- The player's lips buzz against it, and it leads the air into a B-flat trumpet.
- Fits a receiver with a 1:20 taper, 10.95 mm wide at its mouth. The standard shank is 9.7 mm at the tip and goes in 25 mm.
- The receiver's socket is 27.5 mm deep, then steps down to the leadpipe's 8.7 mm bore.
- Must seal and hold by a light twist, and come out by hand.
- Still has to seat after years of wear.
- For all-round players who like a medium cup.
- Pressed to the lips with up to 50 N; touches skin and saliva.
- Black, to match the trumpet.
- 20 a year.

Lips rest on it for hours, so the material is C260, a brass without lead, turned all over and silver-plated about 0.01 mm thick. Black lacquer goes over the plate only on the outside between the shank's taper and the rim, from 29.5 to 64 mm from the tip. Lacquer at the rim would wear first. There it would shed flakes into the mouth and, without the plate, leave the lips on bare brass, which tarnishes with saliva and can irritate skin. The rim, the cup and the 4.5 mm of taper outside the receiver show silver, not the black asked for, and the buyer has yet to agree to that. The plate adds 0.02 mm to the shank's diameter, which at 1:20 would hold it 0.4 mm further out, so the shank is turned 0.02 mm thinner than the model, which gives the size over the plate.

The shank follows the standard taper from 9.7 mm and runs on for 4.5 mm outside the receiver. As it wears it can sink 2.5 mm before the tip touches the step, which at 1:20 is 0.125 mm off the diameter.

The cup is 16.5 mm wide and 10 mm deep, under a rounded rim of 27.5 mm. It leads into a 3.7 mm throat. From there one straight taper opens over 55 mm to 8.5 mm at the tip, close to the leadpipe's 8.7 mm, and still leaves 0.6 mm of wall. The backbore is drilled in steps and finished with a taper reamer. The whole piece is 72 mm long.

CAD program (CadQuery, mm):

```python
"""Mouthpiece. The tip of the shank is at the origin."""

from math import radians, tan
import cadquery as cq

DRILL_POINT = 118
SHANK_TIP = 9.7
SHANK_TAPER = 1 / 20
SHANK_IN = 25
MOUTH_L, RIM_D, CUP_MOUTH, CUP_DEPTH, CUP_FLOOR, THROAT = 72, 27.5, 16.5, 10, 8, 3.7
SHANK_DRAW = 4.5  # the taper runs on outside the receiver, so that the shank still seats when it has worn
BACKBORE_L, BACKBORE_END = 55, 8.5  # one taper from the throat to the tip


def half_section(*corners):
    """Half the section of a turned piece. A corner is (diameter, z), or (diameter, z, radius) where an arc leads to it."""
    section = cq.Workplane("XZ").moveTo(corners[0][0] / 2, corners[0][1])
    for d, z, *radius in corners[1:]:
        if radius:
            section = section.radiusArc((d / 2, z), -radius[0])
        else:
            section = section.lineTo(d / 2, z)
    return section.close()


def bead(d, z, width):
    """Corners of a bead on diameter d, from z upward."""
    return (d, z), (d, z + width, 0.75 * width)


shank, rim = SHANK_IN + SHANK_DRAW, MOUTH_L
# Sizes are over the silver plate, which goes all over; black lacquer only on the outside, from z = shank to z = rim - 8
mouthpiece = half_section(
    (BACKBORE_END, 0), (SHANK_TIP, 0), (SHANK_TIP + shank * SHANK_TAPER, shank), (12.4, shank + 0.7),  # shank
    *bead(12.4, shank + 1, 2.5), *bead(12.4, shank + 5.5, 4), (11, rim - 29), (13, rim - 24, -6),  # collar and neck
    (20.5, rim - 18, 12), (23, rim - 10.5), (RIM_D, rim - 8), (RIM_D, rim - 2.5), (RIM_D - 5, rim, 2.5),  # bowl and rim
    (CUP_MOUTH + 3, rim), (CUP_MOUTH, rim - 1.5, 1.5), (CUP_FLOOR, rim - CUP_DEPTH, -11),  # cup
    (THROAT, rim - CUP_DEPTH - (CUP_FLOOR - THROAT) / 2 / tan(radians(DRILL_POINT / 2))),
    (THROAT, BACKBORE_L),
).revolve(360, (0, 0, 0), (0, 1, 0))

result = mouthpiece
```
